- Drives the output gear of a high-torque servo. It turns on a fixed pin, and a separate wheel is fixed to one end of it.
- Datum: the end face away from that wheel, on the pin's axis. Here the pinion runs against another gear's end.
- Output gear: 42 teeth, module 0.4, 20°, shift +0.2, at 11.0 mm centres, with teeth from 0.3 to 4.6 mm. Reduction: 3.5 : 1.
- The wheel's web lies from 5.1 to 7.1 mm. Its hole will be cut to suit this part.
- A thrust face lies at 7.25 mm; some end float must remain.
- Pin: hardened, 1.5 mm across.
- Load at stall: 0.90 N·m, about 370 N on the teeth. Speed 245 rpm, greased.
- 50,000 a year.

The ratio of 3.5 against 42 teeth gives 12 teeth. Plain centres would be 10.8 mm; the 0.2 mm extra is half a module, so the pinion takes a shift of +0.3, which strengthens its tooth feet. It is 5.8 mm across.

About 370 N on module 0.4 teeth needs case-hardened steel. The piece is turned, reamed and hobbed.

One-piece gears would need a gap beside the wheel for the hob. Instead I hob the teeth through the full 7.1 mm and turn the last 2.0 mm down to 5.1 mm over the tips. This stub presses into a hole of the same form: its ground tips centre the wheel, and its 12 flanks carry the torque.

The length leaves 0.15 mm of end float. The teeth overlap the output gear at both faces.

The 1.53 mm bore runs greased on the pin, and 1.25 mm of metal remains between it and the tooth roots.

The part in build123d (millimetres):

```python
"""Third pinion, drawn stub down: z = 0 is the stub's end, and the brief's datum is the face at z = 7.1, from which its heights run down."""

from collections import namedtuple
from math import acos, cos, pi, radians, sin, tan
from build123d import *

Gear = namedtuple("Gear", "module teeth shift tip backlash")  # backlash: off each tooth
PRESSURE_ANGLE = 20
BACKLASH = 0.015
THIRD_PINION = Gear(0.4, 12, 0.3, 5.8, BACKLASH)
GEAR_BORE = 1.53  # runs greased on a 1.5 pin; too fine to grind, so reamed soft, and gauged after the quench and the press, which take 0.005
EDGE = 0.1  # broken edges
Pinion = namedtuple("Pinion", "gear length stub_d stub_l socket_pilot")
THIRD = Pinion(THIRD_PINION, 7.1, 5.1, 2.0, 4.3)
WHEEL_CHAMFER = 0.2


def half_section(points):
    """(radius, height) points, ready to be revolved about Z."""
    with BuildSketch(Plane.XZ) as sketch:
        Polygon(*points, align=None)
    return sketch.sketch


def polar(radius, angle):
    return radius * cos(angle), radius * sin(angle)


def root_radius(gear):
    return gear.module * (gear.teeth / 2 - 1.25 + gear.shift)


def base_radius(gear):
    return gear.module * gear.teeth / 2 * cos(radians(PRESSURE_ANGLE))


def half_tooth(gear, radius):
    """Half the angle that a tooth takes up at this radius; inside the base circle its flanks are radial."""
    pressure = radians(PRESSURE_ANGLE)
    thickness = gear.module * (pi / 2 + 2 * gear.shift * tan(pressure)) - gear.backlash
    roll = acos(min(1.0, base_radius(gear) / radius))
    return thickness / (gear.module * gear.teeth) + tan(pressure) - pressure - tan(roll) + roll


def tooth_gaps(gear, z=0.0):
    """All gaps of a gear that has a tooth on +X."""
    root, rim, middle = root_radius(gear), gear.tip / 2 + 0.02, pi / gear.teeth
    foot = max(root, base_radius(gear))
    radii = [foot + (rim - foot) * share for share in (0, 0.15, 0.4, 0.7, 1)]
    with BuildSketch() as gap:
        with BuildLine():
            flank = Spline([polar(r, half_tooth(gear, r) - middle) for r in radii])
            corner = polar(root, half_tooth(gear, root) - middle)
            if foot > root:
                Line(corner, flank @ 0)
            Line(flank @ 1, (rim + gear.module, 0))
            RadiusArc(corner, (root, 0), -root)
            mirror(about=Plane.XZ)
        make_face()
    with BuildSketch(Plane.XY.offset(z)) as gaps:
        with PolarLocations(0, gear.teeth, start_angle=180 / gear.teeth):
            add(gap.sketch)
    return gaps.sketch


def band(diameter, low, high, below=EDGE, above=EDGE):
    """The outline of a diameter between two heights, with a chamfer at either end."""
    r = diameter / 2
    return ([(r - below, low)] if below else []) + [(r, low + below), (r, high - above)] + ([(r - above, high)] if above else [])


def bore(diameter, low, high, sink=EDGE):
    """The outline of a bore from the top down, with both mouths broken."""
    r = diameter / 2
    return [(r + sink, high), (r, high - sink), (r, low + sink), (r + sink, low)]


def pinion_outline(pinion, stock=0.0):
    """stock is left on the stub's diameter for grinding."""
    return band(pinion.stub_d + stock, 0, pinion.stub_l, WHEEL_CHAMFER, 0) + band(pinion.gear.tip, pinion.stub_l, pinion.length, below=0)


pinion = THIRD

with BuildPart() as part:
    revolve(half_section(pinion_outline(pinion) + bore(GEAR_BORE, 0, pinion.length)), Axis.Z)
    extrude(tooth_gaps(pinion.gear), pinion.length, mode=Mode.SUBTRACT)

result = part.part
```
